A glazing robot has a folding leg on each side that stops it falling over when a pane is swung out. Design the leg's main member, which joins the hinge block to the roller's fork. 240 are needed a year.

Distances are from the hinge pin's axis, heights from the floor.
- Hinge block: upright end face at 75 mm, 60 wide and 75 high, centred at 155 mm.
- Fork plate: upright face at 668 mm, 72 wide, from 34 to 147 mm high. The member meets it centred at 103 mm.
- In travel, the tip of an M12 screw stands 4 mm through the fork plate at a height of 90 mm, and needs room.
- The roller's middle is at 697 mm. It pushes up with as much as 7 kN. If it snags, the drive pulls it along the machine with up to 7.8 kN, and the leg must not bend for good. The machine only creeps while it leans on a leg, so take the two loads one at a time.

Snagging governs: 7.8 kN at the roller, 622 mm from the hinge block, bends the member sideways with 4.9 kN·m. Propping the machine takes a little less, and acts upward. A square tube suits both directions.

I take 60 × 60 × 5 in S355, as wide as the hinge block. Its section modulus is about 17,500 mm³, so the snag gives 4.9 × 10⁶ / 17,500 = 280 MPa, under the 355 MPa yield.

The tube falls 52 mm over its 593 mm span, which is 5°. Both ends are sawn 5° off square so that they stand upright against their neighbours and weld without gaps. Along its own axis it is 595 mm long. The open bore leaves room for the screw's tip.

The end at the hinge block has a 4 mm bevel at 45° all round its outside, and must be welded through the full wall. The tube's side walls end flush with the block's sides, so a fillet weld has no ledge there, just where the snag pulls hardest. A weld laid over a square edge may reach only 3 mm into the 5 mm wall, and would then carry about 280 × 5 / 3 = 470 MPa, well over the yield. The bevel leaves a nose of about 1 mm for the first run to melt through, and the full-depth weld then carries no more than the tube's own 280 MPa.

The part in CadQuery (millimetres):

```python
"""Outrigger tube. Drawn along its own axis, from the root; both ends are cut to stand upright, and the root's end is bevelled for its weld."""

import math
import cadquery as cq

LIGHT = 5
ROOT = (60, 75, 105)
OUTRIGGER = 60
OUTRIGGER_DROP = 5
FORK_AT = 668
BEVEL = 4  # at 45 degrees round the root's end, which is welded through the full wall
OUTRIGGER_LENGTH = (FORK_AT - ROOT[2] + ROOT[0] / 2) / math.cos(math.radians(OUTRIGGER_DROP))


def rounded_rect(w, h, corner):
    return cq.Sketch().rect(w, h).vertices().fillet(corner).reset()


def box_tube(w, h, wall, length):
    corner = 1.5 * wall
    start = cq.Workplane("XZ", origin=(0, -10, 0))
    outer = start.placeSketch(rounded_rect(w, h, corner)).extrude(-length)
    inner = start.placeSketch(rounded_rect(w - 2 * wall, h - 2 * wall, corner - wall)).extrude(-length)
    return outer.cut(inner)


drop = math.radians(OUTRIGGER_DROP)
long, upright = OUTRIGGER_LENGTH, cq.Vector(0, math.cos(drop), math.sin(drop))
tube = box_tube(OUTRIGGER, OUTRIGGER, LIGHT, long + 20)

# a pyramid that spreads at 45 degrees from the root trims the bevel, and its two ends cut the tube upright
reach = long * math.cos(drop)
near = OUTRIGGER - 2 * BEVEL
wide = OUTRIGGER + 2 * (reach - BEVEL)
pyramid = (
    cq.Workplane(cq.Plane(origin=(0, 0, 0), xDir=(1, 0, 0), normal=upright))
    .placeSketch(
        rounded_rect(near, near, 1.5 * LIGHT - BEVEL),
        rounded_rect(wide, wide, 1.5 * LIGHT + reach - BEVEL).moved(cq.Location(cq.Vector(0, 0, reach))),
    )
    .loft(ruled=True)
)

result = tube.intersect(pyramid)
```
